The rear panel of a spin dryer has an opening through which a technician watches the drive's cam and encoder disc. They turn at up to 2,600 rpm. Fingers must be kept out and the view kept open.

From the middle of the opening:
- Opening: 143 wide, 158 high.
- The guard lies on the panel's inner face. Four M3 screws come through at ±81.5 across and ±5 up. They are 25 long, start in plastic blocks on the panel's outer face, 16 wide, 24 high and 8 thick, and take nuts inside, without washers.
- The end of the spinning shaft comes within 14 mm of that inner face.
- A block 40 wide stands on the panel's inside, with its top 78 below the middle.
- Push from outside: 100 N by hand.
- The panel is polypropylene, 6.35 thick and 443 wide, and grows when warm. One screw holds it 89 below the middle, and two hold it 281 above.

Quantity: 150 a year.

Seeing through it and stopping a hand point to clear polycarbonate. On the panel's inner face, where the brief has it, a 4.76 mm sheet would leave 9 mm to the shaft's end. Taken as a beam 163 mm long between the screws and 166 wide, it bends about 2.6 mm under 100 N at its middle, at 6.5 MPa. The panel bends too: as a beam 370 mm long between its own screws and 300 wide beside the opening, at a modulus of 1,300 MPa, it gives about 7 mm. Together they would use up the 9 mm, and the guard could touch the spinning shaft.

So the guard lies on the panel's outer face, under the screws' blocks, and must not be fitted inside. There it is 20 mm from the shaft's end, and the same push leaves about 10 mm. A push near the top bends the panel more; that is to be tested.

This departs from the brief, so it is asked of the rear panel's designer: the blocks move out by 4.76 mm, on to the guard, and the nuts go up against the panel's inner face. The same screws and holes serve.

It is routed with its film on, as a plain rectangle of 184 × 166 mm with 6 mm corners. It laps the opening by 20 mm on each side, where the screws are, and by 10 mm at the top.

The lower edge lies 77 mm below the middle, 12 mm above the panel's lower screw, which a driver still reaches. That leaves a slit of 2 mm at the foot of the opening, too narrow for a finger.

The holes are 4.5 mm for M3 screws. The slack lets the panel grow without straining the polycarbonate round its holes. On the inner face such a hole leaves an M3 nut, 5.5 mm over its flats, a rim of only 0.5 mm to bear on. On the outer face the blocks cover the holes, and the nuts bear on the panel.

CAD program (build123d, mm):

```python
"""Hatch guard. Keeps fingers from the spinning cam and disc.

The origin is the middle of its lower edge, 77 below the middle of the opening; y runs up and z through the sheet.
HATCH_Z, the opening's middle, and GUARD_Z, the guard's lower edge, are heights over the floor.
"""

from build123d import *

PLATE = 4.76  # 3/16 in plate
CLEAR = {3: 3.4, 4: 4.5, 5: 5.5, 6: 6.6, 8: 9}  # clearance holes
Z = Vector(0, 0, 1)
HATCH_Z = 804
KEEPER_X = 81.5
KEEPER_PITCH = 10
GUARD_W, GUARD_Z, GUARD_H = 184, 727, 166  # clear pane over the hatch, on the panel's outer face
LOW = (Align.CENTER, Align.CENTER, Align.MIN)


def aim(at, way, x=None):
    return Plane(origin=at, x_dir=x, z_dir=way).location


def corners(wide, high, x=0, y=0):
    return [(x + i * wide / 2, y + j * high / 2) for i in (-1, 1) for j in (-1, 1)]


def drill(d, depth, mouths, way=-Z):
    with Locations(*[aim(p, way) for p in mouths]):
        Cylinder(d / 2, depth, align=LOW, mode=Mode.SUBTRACT)


def rounded(wide, high, r, places, z0, z1, mode=Mode.SUBTRACT, plane=Plane.XY):
    """Windows, pockets or pads with round corners; with no radius, slots with round ends."""
    with BuildSketch(plane.offset(z0)) as sketch:
        with Locations(*places):
            if r:
                RectangleRounded(wide, high, r)
            else:
                SlotOverall(max(wide, high), min(wide, high), rotation=90 * (high > wide))
    extrude(sketch.sketch, amount=z1 - z0, mode=mode)


def keeper_screws():
    return corners(2 * KEEPER_X, KEEPER_PITCH, 0, HATCH_Z)


with BuildPart() as part:
    rounded(GUARD_W, GUARD_H, 6, [(0, GUARD_H / 2)], 0, PLATE, Mode.ADD)
    drill(CLEAR[4], PLATE, [(x, z - GUARD_Z, PLATE) for x, z in keeper_screws()])

result = part.part
```
